Base of a prosthetic hand's frame; joins wrist, thumb pivot and back plate.

- Datum: centre of the wrist plate's upper face; x to the little finger, y to the back, z up.
- Wrist plate: 50 mm across, three M3 threads on a 30 mm circle at 90°, 200° and 340°. Leads rise through the middle.
- Thumb pivot bolt: M3 end with a 6 mm shoulder, at x −20, y −14.
- Thumb detent: a 6.2 mm pin, its spring and an M7 × 0.75 plug lie along x at z 5.8, from 8 to 40 mm from the bolt. They push 95 N. A 1.5 × 8 mm spring pin along y, 12.6 mm from the bolt at z 8.45, lies over a flat on the detent pin and keeps it from turning. The thumb's cam needs end stops 4.3 mm either side of this line.
- Back plate: inner face at y 15; M2.5 screws at x ±15.5, z 8.5 and 19.5.
- Circuit board: underside at z 12.5; M2 screws at (−15.5, 4) and (22.4, −1.8).
- Leaning on the hand: 500 N down, centred at x 3, y 4.5: 195 N at the bolt, 305 N through the back plate.
- 100 a year.

Bolt, detent and stops must keep their places relative to each other, so they belong in one piece. At 100 a year it is milled from 7075 plate.

- **Base:** 4.2 mm thick, which leaves the bolt about six turns of M3 thread below the relief under its shoulder. An 18 mm hole passes the leads.
- **Detent rib:** 8.6 mm wide round a 6.25 mm bore, with a thread at its outer end for the plug. Its two sides are the thumb's end stops. Beyond its end the base is milled down, so that a screwdriver reaches the plug.
- **Posts:** two, 6 × 6.5 mm, rise to z 23 against the back plate. The bolt stands far to the left, so the right post takes about 330 N. This comes down the middle of the 2.5 mm back plate, 4.5 mm off the post's centre: 1.5 N·m, or 60 MPa in bending across a screw hole. The left one is pulled up with about 25 N. Two screws per post stop the plate from pivoting.
- **Board seats:** the left post is deeper below the board and takes one board screw. A round post takes the other, and a short step on the rib props the board.

The part in CadQuery (millimetres):

```python
"""Rear chassis. Its z is 4.5 mm more than the brief's: the wrist plate's upper face lies at z 4.5 here."""

import math
import cadquery as cq

PITCH = {2: 0.4, 2.5: 0.45, 3: 0.5, 4: 0.7, 6: 1}
KNUCKLE_Y = 4.5
FOOT_BACK = 10.5
BACK_Y = KNUCKLE_Y + FOOT_BACK
POST_X, POST_TOP, POST_SCREWS, PLATE_SCREW = 15.5, 27.5, (13, 24), (2.5, 8)
BASE_Z, BASE_D, BASE_HOLE, BASE_LUG, POST_SIZE = (4.5, 8.7), 50, 18, 3.2, (6, 6.5)
BOARD_Z = 17
BOARD_SCREWS = [(-POST_X, 4), (22.4, -1.8)]
BOSS_D = 5
SWING_AT = (-20, -14)
BRACKET_Z = (11.8, 28.5)
BOLT_THREAD = 3
CAM_T = 3
CAM_R = 10
CAM_NOTCH = 1.8
DETENT_PIN = dict(bore=6.25, length=9, nose=2, flat=(1.8, 5.4), key=(1.5, 8), key_r=12.6)
RIB, RIB_W, RIB_TOP, DETENT_FLOOR = (10.6, 40), 8.6, 14.8, 6.5
DETENT_SCREW = (7, 3.5, 0.75)
DETENT_THREAD = 5
WRIST_PCD = 30
WRIST_SCREWS = (90, 200, 340)


def turn(point, angle):
    """A point of a plane, turned about the origin."""
    c, s = math.cos(math.radians(angle)), math.sin(math.radians(angle))
    return (point[0] * c - point[1] * s, point[0] * s + point[1] * c)


def plus(a, b):
    return tuple(p + q for p, q in zip(a, b))


def heading(a, b):
    return math.degrees(math.atan2(b[1] - a[1], b[0] - a[0]))


def belt(z, *arcs):
    """The outline, at a height z, of a taut belt that runs anticlockwise round circles (x, y, radius)."""
    runs = []
    for a, b in zip(arcs, arcs[1:] + arcs[:1]):
        way = heading(a, b) + math.degrees(math.asin((a[2] - b[2]) / math.dist(a[:2], b[:2])))
        runs.append((plus(a, turn((0, -a[2]), way)), plus(b, turn((0, -b[2]), way))))
    outline = cq.Workplane("XY", origin=(0, 0, z)).moveTo(*runs[0][0])
    for (start, end), following in zip(runs, runs[1:] + runs[:1]):
        outline = outline.lineTo(*end)
        if math.dist(end, following[0]) > 1e-6:
            outline = outline.tangentArcPoint(following[0], relative=False)
    return outline.close()


def oblong(x0, x1, y0, y1, z0, z1):
    return cq.Workplane("XY").box(x1 - x0, y1 - y0, z1 - z0, centered=False).translate((x0, y0, z0))


def turned(points, at, out=(0, 0, 1)):
    """Revolves an (r, z) outline about an axis through a point, with z pointing out."""
    tool = cq.Workplane("XZ").polyline(points).close().revolve(360, (0, 0), (0, 1))
    return tool.val().moved(cq.Location(cq.Plane(origin=at, normal=out)))


def bore(at, out, d, depth, point=False):
    """A hole down from a face, with a drill's point."""
    return turned([(0, 0), (d / 2, 0), (d / 2, -depth), (0, -depth - 0.3 * d * point)], at, out)


def tapped(at, out, d, depth):
    """A blind tapped hole, drilled two pitches deeper."""
    core, deep = d - PITCH[d], depth + 2 * PITCH[d]
    return turned([(0, 0), (d / 2, 0), (d / 2, -depth), (core / 2, -depth), (core / 2, -deep), (0, -deep - 0.3 * core)], at, out)


def countersink(d):
    """ISO 10642 head."""
    return 2.24 * d


X, Y, Z = (1, 0, 0), (0, 1, 0), (0, 0, 1)
CAM_Z = BRACKET_Z[0] - CAM_T
DETENT_Z = CAM_Z + CAM_T / 2
DETENT_R = CAM_R - CAM_NOTCH
DETENT_MOUTH = (SWING_AT[0] + RIB[1] + 1, SWING_AT[1], DETENT_Z)
DETENT_KEY = (
    SWING_AT[0] + DETENT_PIN["key_r"],
    SWING_AT[1] - RIB_W / 2,
    DETENT_Z + DETENT_PIN["flat"][0] + DETENT_PIN["key"][0] / 2 + 0.1,
)
POSTS = [(side * POST_X, z) for side in (-1, 1) for z in POST_SCREWS]
RIB_X = (SWING_AT[0] + RIB[0], SWING_AT[0] + RIB[1])
RIB_Y = (SWING_AT[1] - RIB_W / 2, SWING_AT[1] + RIB_W / 2)

# base plate and its holes
base = (
    belt(BASE_Z[0], (0, 0, BASE_D / 2), (*SWING_AT, BASE_LUG), (0, 0, BASE_D / 2), (RIB_X[1], RIB_Y[0], 0))
    .extrude(BASE_Z[1] - BASE_Z[0])
    .faces(">Z")
    .workplane(origin=(0, 0, BASE_Z[1]))
    .pushPoints([(0, 0)])
    .hole(BASE_HOLE)
    .pushPoints([SWING_AT])
    .hole(BOLT_THREAD)
    .pushPoints([turn((WRIST_PCD / 2, 0), angle) for angle in WRIST_SCREWS])
    .cskHole(3.4, countersink(3), 90)
)

# detent rib
base = base.union(oblong(*RIB_X, *RIB_Y, BASE_Z[1], RIB_TOP))

# posts for the board and the plate
fronts = BOARD_SCREWS[0][1] - BOSS_D / 2, BACK_Y - POST_SIZE[1]
for x, y in zip((-POST_X, POST_X), fronts):
    x0, x1 = x - POST_SIZE[0] / 2, x + POST_SIZE[0] / 2
    base = base.union(oblong(x0, x1, y, BACK_Y, BASE_Z[1], BOARD_Z))
    base = base.union(oblong(x0, x1, BACK_Y - POST_SIZE[1], BACK_Y, BOARD_Z, POST_TOP))
base = base.union(
    cq.Workplane("XY", origin=(*BOARD_SCREWS[1], BASE_Z[1])).circle(BOSS_D / 2).extrude(BOARD_Z - BASE_Z[1])
)
# the last, on the rib, props the board beside the connector for the thumb motor's lead
base = base.union(oblong(RIB_X[0], RIB_X[0] + 2, RIB_Y[0], SWING_AT[1] + 1, BASE_Z[1], BOARD_Z))

# tapped holes
for at in BOARD_SCREWS:
    base = base.cut(tapped((*at, BOARD_Z), Z, 2, 4))
for x, z in POSTS:
    base = base.cut(tapped((x, BACK_Y, z), Y, PLATE_SCREW[0], POST_SIZE[1] + 1))

# detent
detent_way = (
    oblong(RIB_X[1], RIB_X[1] + 14, SWING_AT[1] - 12, SWING_AT[1] + 6.5, DETENT_FLOOR, RIB_TOP)
    .edges("|Z")
    .fillet(3.2)
)
base = (
    base.cut(detent_way)
    .cut(bore(DETENT_MOUTH, X, DETENT_PIN["bore"], RIB[1] + 2 - DETENT_R, point=True))
    .cut(bore(DETENT_KEY, (0, -1, 0), DETENT_PIN["key"][0], RIB_W))
    .cut(bore(DETENT_MOUTH, X, DETENT_SCREW[0], DETENT_THREAD + 1))
)

result = base
```
